- This part backs the pressure-sensing safety edge across the front of a 570 kg floor-cleaning robot.
- Datum: y forward from the rear axle, z up from the floor.
- It hangs from a 5 mm steel shelf, underside at z 229, and its front face is flush with the shelf's rim. From the middle, y 972, the safety edge's back runs at radius 1,150 for 13° to each side, then at radius 245 for 73°. The shelf's rim follows it only as far as y 770, so the last 50 mm at each end has no shelf above it.
- The safety edge is 58 mm high, centred on z 165. Five M6 screws from behind hold it, at 5, 28, 50, 72 and 95% of this curve's length from the left. Its lead passes through at 33%.
- Load: 1,300 N rearward at the middle, z 165.
- Side brooms turn below z 100.
- 200 a year; wet floors.

The safety edge needs a smooth, stiff back along its whole curve. The curve has only two radii and the section is constant, so a flat strip of S235 is ring rolled to shape. No press tool is needed.

The bar is 95 x 5 mm. Flat bar is stocked 90 and 100 wide, so the strip is cut from 5 mm sheet. It reaches from the shelf at z 229 down to z 134, just below the safety edge's lower rim at z 136, and clears the brooms.

The push acts 64 mm below the weld: 1,300 x 64 = 83,200 N mm. Spread at 45°, it reaches the weld over about 128 mm. The stress is 6 x 83,200 / (128 x 25) = 156 MPa, under the 235 MPa yield. The width of the contact helps further.

Six 6.6 mm holes at z 165 take the five screws and the lead. They are drilled in a jig after rolling, so that they don't stretch. The bar is welded under the shelf and powder coated with the frame. The seam is welded on both faces, because the sum counts the full 5 mm and a fillet behind alone would be pulled open at its root. The last 50 mm at each end stands free of the shelf; the outer screws, 57 mm from the ends, still lie under it.

CAD program (build123d, mm):

```python
"""Bumper bar."""

from math import cos, radians, sin
from build123d import *

UP = (0, 0, 1)
RIGHT = (1, 0, 0)
FORE = (0, 1, 0)
CUT = Mode.SUBTRACT
CLEAR = {3: 3.4, 4: 4.5, 5: 5.5, 6: 6.6, 8: 9, 10: 11, 12: 13.5}  # ISO 273, medium
FLOOR_Z = 300
FLOOR_T = 6
UNDER_Z = FLOOR_Z - FLOOR_T
TUBE_H = 60
RAIL_Z = UNDER_Z - TUBE_H
BUMPER_Y = 972
BUMPER_Z = 134
BUMPER_T = 5
BUMPER_ARCS = ((1150, 13), (245, 73))
EDGE_Z = 165


def at(x, y, z, way=UP, across=None):
    """A place whose z axis points the given way."""
    way = Vector(way).normalized()
    across = Vector(across or (FORE if abs(way.X) > 0.9 else RIGHT))
    return Plane((x, y, z), x_dir=across - way * across.dot(way), z_dir=way).location


def raised(places, by):
    return [p * Pos(0, 0, by) for p in places]


def outline(points):
    """A face through corners (u, v) or (u, v, radius)."""
    area = sum(a[0] * b[1] - a[1] * b[0] for a, b in zip(points, [*points[1:], points[0]]))
    with BuildSketch() as sketch:
        Polygon(*[p[:2] for p in points[:: 1 if area > 0 else -1]], align=None)
        for u, v, radius in (p for p in points if len(p) == 3):
            fillet(sketch.vertices().sort_by_distance((u, v, 0))[0], radius)
    return sketch.face()


def boss(d, low, high, places=(Location(),), mode=Mode.ADD):
    with Locations(*raised(places, (low + high) / 2)):
        Cylinder(d / 2, high - low, mode=mode)


def bore(d, low, high, places=(Location(),)):
    boss(d, low, high, places, CUT)


def bumper_curve(out=0):
    """Start, middle and end of the bumper's three arcs, from left to right."""
    (bow, a), (corner, b) = BUMPER_ARCS
    centre = Vector((bow - corner) * sin(radians(a)), BUMPER_Y - bow + (bow - corner) * cos(radians(a)))
    right = [centre + Vector(sin(radians(t)), cos(radians(t))) * (corner + out) for t in (a, a + b / 2, a + b)]
    left = [Vector(-p.X, p.Y) for p in right[::-1]]
    return [left, [left[-1], Vector(0, BUMPER_Y + out), right[0]], right]


def bumper_path(out=0):
    return Wire([Edge.make_three_point_arc(*arc) for arc in bumper_curve(out)])


EDGE_LEAD, *EDGE_FIX = [at(p.X, p.Y, EDGE_Z, (bumper_path() % t).cross(Vector(UP))) for t in (0.33, 0.05, 0.28, 0.5, 0.72, 0.95) for p in [bumper_path() @ t]]


def along_bumper(corners):
    """Sweeps a section of corners (out, z) round the bumper."""
    path = bumper_path()
    sweep(Plane(path @ 0, x_dir=Vector(UP).cross(path % 0), z_dir=path % 0) * outline(corners), path)


with BuildPart() as bar:
    along_bumper([(-BUMPER_T, BUMPER_Z), (0, BUMPER_Z), (0, RAIL_Z - BUMPER_T), (-BUMPER_T, RAIL_Z - BUMPER_T)])
    bore(CLEAR[6], -1, BUMPER_T + 1, [EDGE_LEAD, *EDGE_FIX])

result = bar.part
```
